A dentist's gloved thumb, up to 21 mm broad, goes through this piece to push a syringe's plunger and to pull it back. It is fixed for good to a hub whose flat end face, 7 mm across, is the datum. A central peg on that face is 4.1 mm across and stands 1 mm up.

The thumb pushes toward the datum with up to 60 N, straight over the hub, and pulls away from it with up to 40 N. Neither may leave a permanent set.

Room: 35 mm wide and 40 mm high above the datum. Edges must not cut gloves. Cleaning is by alkaline washer and steam at 134 °C. The quantity, 10,000 a year, has to be cheap to make.

Strip wrapped round a mandrel wastes little metal and needs only simple tools at this volume. I use 304, 7 mm wide and 1 mm thick, pierced and cropped before forming.

The ring is 27.5 mm outside. Its foot is flattened 12 mm from the centre, which leaves a smallest opening of 23.75 mm for the thumb. The flat is 11.8 mm wide between 3 mm heels, so it covers the 7 mm hub face and the push goes straight into the hub. A 4.2 mm hole takes the peg, with a gap for silver braze.

The welded seam is at the crown, opposite the hole. The pull acts there: 0.318 x 40 x 13.25 = 169 Nmm, or 148 MPa, under the annealed yield of about 210 MPa. A 60 N pull would reach that yield. The edges are rounded 0.3 mm for the glove.

The part in FreeCAD (millimetres):

```python
"""Thumb ring."""

import math

import FreeCAD as App
import Part
from FreeCAD import Vector

RING_D, RING_W, RING_T, RING_DROP, RING_HEEL_R, RING_EDGE_R = 27.5, 7, 1, 12, 3, 0.3
RING_HOLE_D = 4.2  # for the hub's peg, opposite the band's welded seam

# The heel arcs touch the flat at heel_x and the round at (round_x, round_z)
heel_x = math.sqrt((RING_D / 2 - RING_HEEL_R) ** 2 - (RING_DROP - RING_HEEL_R) ** 2)
heel_angle = (math.atan2(RING_HEEL_R - RING_DROP, heel_x) - math.pi / 2) / 2  # mid-arc


def blank(inset):
    """The ring's outline, moved in by inset, as a solid across its width."""
    ratio = (RING_D / 2 - inset) / (RING_D / 2 - RING_HEEL_R)
    round_x = heel_x * ratio
    round_z = RING_DROP - (RING_DROP - RING_HEEL_R) * ratio
    heel_r = RING_HEEL_R - inset
    mid_x = heel_x + heel_r * math.cos(heel_angle)
    mid_z = RING_HEEL_R + heel_r * math.sin(heel_angle)

    y = -RING_W / 2
    flat_left, flat_right = Vector(-heel_x, y, inset), Vector(heel_x, y, inset)
    round_left, round_right = Vector(-round_x, y, round_z), Vector(round_x, y, round_z)
    top = Vector(0, y, RING_DROP + RING_D / 2 - inset)
    outline = Part.Wire([
        Part.LineSegment(flat_left, flat_right).toShape(),
        Part.Arc(flat_right, Vector(mid_x, y, mid_z), round_right).toShape(),
        Part.Arc(round_right, top, round_left).toShape(),
        Part.Arc(round_left, Vector(-mid_x, y, mid_z), flat_left).toShape(),
    ])
    return Part.Face(outline).extrude(Vector(0, RING_W, 0))


ring = blank(0).cut(blank(RING_T))
rims = [e for e in ring.Edges if abs(e.CenterOfMass.y) > RING_W / 4]
ring = ring.makeFillet(RING_EDGE_R, rims)
hole = Part.makeCylinder(RING_HOLE_D / 2, RING_T)

result = ring.cut(hole)
Part.show(result)
```
